The breaker's 25 mm main shaft leaves the lid through a 3 mm stainless end wall, into a gap open to rain. Design the housing that carries the shaft there, seals it and centres the drive.

Inward from the wall's inner face:
- shaft's shoulder at 24 mm, with a 6005 bearing (47 × 12 mm) against it that must locate the shaft
- lip seal 25 × 35 × 7 mm

Outward from that face:
- coupling, 35 mm in diameter, from 1 to 23 mm
- a 6 mm thick crank on it, from 7 to 13 mm, about 26 mm wide, swinging 15° either side of upright
- the drive's round spigot, 37.94 mm, whose end stands at 23.5 mm
- the drive box's skin at 28 mm

The bearing carries about 1 kN from the three poles' rods. The shaft's other bearing hangs from the same lid, 457 mm away, and must be in line. 1,500 a year.

The housing is turned from 304, so it can be welded into the stainless lid. Welding moves thin sheet, so its three bores keep stock until then. They are finished on the welded lid, in one set-up with the other bearing's seats.

Inside the lid, a 60 mm body holds the bearing in a 46.98 mm seat. That grips the 47 mm ring, and so locates the shaft. The seal sits outside it, behind a 2 mm web.

Outside, a nose of 44 mm, bored 38 mm, clears the coupling by 1.5 mm. It is 27.5 mm long, takes in 4 mm of the drive's spigot and ends 0.5 mm short of the box.

The crank has to come out of this nose, so from 4.5 mm outward everything higher than 8 mm above the axis is milled away. About 230° of ring remains, enough to centre the spigot. A 14 mm hole underneath drains the rain that falls in, which would otherwise stand against the seal.

CAD program (CadQuery, mm):

```python
"""Bearing housing. Its nose passes the lid's wall and centres the drive on the main shaft; the interlock's crank swings in the window, and rain falls through the drain.
Its seats are bored on the welded lid, in one set-up with the pads of the other bearing.
Drawn with z along the shaft, inward from the wall's inner face, and with y up."""

import cadquery as cq

WALL = 3
LID_Y = 280
JOURNAL_D = 25
BEARING_Y, BEARING_SEAT, BEARING_SHOULDER, BEARING_W = (-192, 253), 46.98, 42, 12  # the shaft's shoulders; N7 seat for the 6005 that locates it
NOSE_D = 44
NOSE_L = 27.5
NOSE_WINDOW = (8, 4.5)
NOSE_DRAIN = (14, 13)
PILOT_D = 38

HOUSING_L, LIP_SEAL, LIP_SEAL_STOP = LID_Y - WALL - BEARING_Y[1], (35, JOURNAL_D, 7), 2
stock = 0

seat, seal, pilot = [d / 2 - stock for d in (BEARING_SEAT, LIP_SEAL[0], PILOT_D)]
nose, shoulder = [(pilot, 0), (pilot, -NOSE_L), (NOSE_D / 2, -NOSE_L), (NOSE_D / 2, 0)], HOUSING_L - BEARING_W + stock
part = (
    cq.Workplane("XZ")
    .polyline([
        (13.5, 0), *nose, (29, 0), (30, 1), (30, HOUSING_L), (24, HOUSING_L), (seat, HOUSING_L - 1 - 2 * stock), (seat, shoulder),
        (BEARING_SHOULDER / 2 + stock, shoulder), (seal, HOUSING_L - BEARING_W - 3.5 - stock), (seal, LIP_SEAL_STOP), (13.5, LIP_SEAL_STOP),
    ])
    .close()
    .revolve(360, (0, 0, 0), (0, 1, 0))
)

window = (
    cq.Workplane("XY", origin=(0, NOSE_WINDOW[0], -NOSE_L))
    .box(2 * NOSE_D, NOSE_D - NOSE_WINDOW[0], NOSE_L - NOSE_WINDOW[1], centered=(True, False, False))
)
drain = cq.Workplane("XZ", origin=(0, 0, -NOSE_DRAIN[1])).circle(NOSE_DRAIN[0] / 2).extrude(NOSE_D)

result = part.cut(window).cut(drain)
```
